- Covers the parachute in an aircraft's belly, and must swing fully clear when released in flight.
- Datum: centre plane x 0, y forward from the fins' rear edge, z from the floor.
- Opening: 47.1 wide, from y 75 to a bulkhead at y 181.5 to 182.7, whose lower edge is at z 11.2. The belly is at z 10 and rises 1 in 3 behind y 120.
- Hinge: 3 mm pin at y 80, z 23.1, held in lugs of 3.8 mm radius whose inner faces are at x ±21.
- A torsion spring round the pin needs 20 mm in the middle. Its 0.8 mm wire leg is 14 long and pushes with 44 N mm when shut.
- A latch arm turns sideways under the lid. Its tip, 3.5 mm in radius, stops at x 0, y 174, with its upper face at z 9.5.
- The 2.5 mm parachute cord enters at the front edge, at x 15.
- Suction at 130 km/h: about 4 N. Travel: 180 degrees.
- 200 a year.

To turn through 180 degrees, the lid must hinge almost on the belly's surface. I put its barrel, 3.5 mm in radius, round the pin at the rear edge. The airstream then carries the lid back under the tail, out of the cord's way.

The shell is 1.2 mm of sintered PA12 that follows the belly. Only the hinge and one latch point hold it, so four ribs, 1.4 mm thick and 5 mm high, run lengthwise and keep it from bowing under suction. The barrel is open for 20 mm in the middle, where the spring sits, and a grooved block takes the spring's leg.

At y 174 a pad 0.5 mm high with sloping sides meets the latch. The arm rides up onto it and closes the lid without rattle. The front edge lies flat on the bulkhead, and a 3.5 mm notch at x 15 lets the cord in while the lid is shut.

The part in CadQuery (millimetres):

```python
"""Parachute lid. Hinged at the belly's surface: it folds right back under the tail, where the riser can't break it."""

import math
import cadquery as cq

BODY_W = 50
ROOT_X = BODY_W / 2
PLAY = 0.5  # round hatches and covers
NOSE_Y, TAIL_Y, BODY_WALL, BODY_R = 369, 9, 1.4, 2.5
BELLY_Z, BELLY_R = 10, 60
BELLY = ((254, BELLY_Z), (120, BELLY_Z), (TAIL_Y, 47))
INSIDE_X = ROOT_X - BODY_WALL
RIB_T = 1.2
BOSS_H = 4
BULKHEAD_Y = 181.5
LID_PIN_Y = 80
LID_W = 2 * (INSIDE_X - PLAY)
LID_T = 1.2
LID_RIB = (1.4, 5)
LID_BARREL, LID_LUG, LID_HOLE, LID_DROP = 3.5, 3.8, 3.3, 0.2  # the pin lies LID_DROP under the belly's surface
LID_SLOPE = math.atan2(BELLY[2][1] - BELLY_Z, BELLY[1][0] - TAIL_Y)
LID_PIN_Z = BELLY_Z + (BELLY[1][0] - LID_PIN_Y) * math.tan(LID_SLOPE) - LID_DROP
SPRING = dict(wire=0.8, r=2.6, coils=20, pitch=0.85, leg=14, rise=15, preload=210)  # 44 N mm shut, 6 N mm open
SPRING_TURN = 360 * SPRING["coils"] + 90 + SPRING["rise"]
SPRING_L, SPRING_ROOM = SPRING["pitch"] * SPRING_TURN / 360, 20
LATCH_Y = 192
LATCH_L = 18
LATCH_PAD = 0.5
BRIDLE_D = 2.5
RISER = dict(y=221, z=18, x=15, slot=(4, 12))  # the riser's pin lies at the centre of gravity with the canopy out, so the aircraft hangs level on its back
FAR = 100


def block(xs, ys, zs, plane="XY"):
    """A block between these limits on plane."""
    return (
        cq.Workplane(plane)
        .workplane(offset=zs[0])
        .moveTo(sum(xs) / 2, sum(ys) / 2)
        .rect(xs[1] - xs[0], ys[1] - ys[0])
        .extrude(zs[1] - zs[0])
    )


def about(size, middle=0):
    return middle - size / 2, middle + size / 2


def hull(wall=0.0):
    """The body's outer form round the lid; with wall, the room inside it."""
    front, bend, tail = BELLY
    corner = (bend[0] + wall * math.tan(LID_SLOPE / 2), BELLY_Z + wall)
    return (
        cq.Workplane("YZ")
        .polyline([
            (tail[0], tail[1] + wall / math.cos(LID_SLOPE)),
            corner,
            (front[0], BELLY_Z + wall),
            (front[0], FAR),
            (tail[0], FAR),
        ])
        .close()
        .extrude(ROOT_X - wall, both=True)
        .edges(cq.selectors.NearestToPointSelector((0, *corner)))
        .fillet(BELLY_R - wall)
        .faces("<Z")
        .edges("|Y")  # the fillet runs on round the bend to the tail
        .fillet(BODY_R - wall)
    )


def barrel(radius, length, x=0):
    """A cylinder round the hinge's pin, with its middle at x."""
    return cq.Workplane("YZ", origin=(x, LID_PIN_Y, LID_PIN_Z)).circle(radius).extrude(length / 2, both=True)


knuckles, zs = 2 * (ROOT_X - BOSS_H - 0.4), (0, LID_PIN_Z + 10)
rise = math.radians(SPRING["rise"])
leg = cq.Plane(
    origin=(SPRING_L / 2, LID_PIN_Y + SPRING["r"] * math.sin(rise), LID_PIN_Z - SPRING["r"] * math.cos(rise)),
    xDir=(1, 0, 0),
    normal=(0, -math.sin(rise), math.cos(rise)),
)

lid = (
    block(about(LID_W), (LID_PIN_Y, BULKHEAD_Y + RIB_T), zs)
    .cut(hull(LID_T))
    .cut(block(about(BODY_W), (BULKHEAD_Y - 1, NOSE_Y), (BELLY_Z + LID_T, FAR)))  # flat, where it meets the bulkhead
)

# stiffening ribs, and the seat of the spring's leg
ribs = block(about(4, SPRING_L / 2), (LID_PIN_Y, LID_PIN_Y + SPRING["leg"] + 4), zs)
for x in (*about(LID_W - 8), *about(SPRING_ROOM + LID_RIB[0])):
    ribs = ribs.union(block(about(LID_RIB[0], x), (LID_PIN_Y, BULKHEAD_Y - 2), zs))
ribs = ribs.cut(hull().translate((0, 0, LID_T + LID_RIB[1])))
lid = lid.union(ribs).intersect(hull())

lid = (
    lid.union(barrel(LID_BARREL, knuckles))
    .cut(barrel(LID_HOLE / 2, BODY_W))
    .cut(barrel(LID_BARREL + PLAY, SPRING_ROOM))
)
for x in about(knuckles + 5):
    lid = lid.cut(barrel(LID_LUG + PLAY, 5, x))  # room for the body's lugs
lid = lid.cut(block(about(SPRING["wire"] + 0.6), (-2, SPRING["leg"] + 1.5), (-SPRING["wire"] / 2, 12), leg))

# the riser comes in here
lid = lid.cut(
    cq.Workplane("XY")
    .pushPoints([(RISER["x"], BULKHEAD_Y)])
    .slot2D(22, BRIDLE_D + 1, 90)
    .extrude(FAR)
)

# the latch rides up onto this pad
pad = cq.Solid.makeCone(
    5.5,
    5.5 - LATCH_PAD * math.tan(math.radians(70)),
    LATCH_PAD,
    cq.Vector(0, LATCH_Y - LATCH_L, BELLY_Z),
    cq.Vector(0, 0, -1),
)
lid = lid.union(cq.Workplane(obj=pad))

result = lid
```
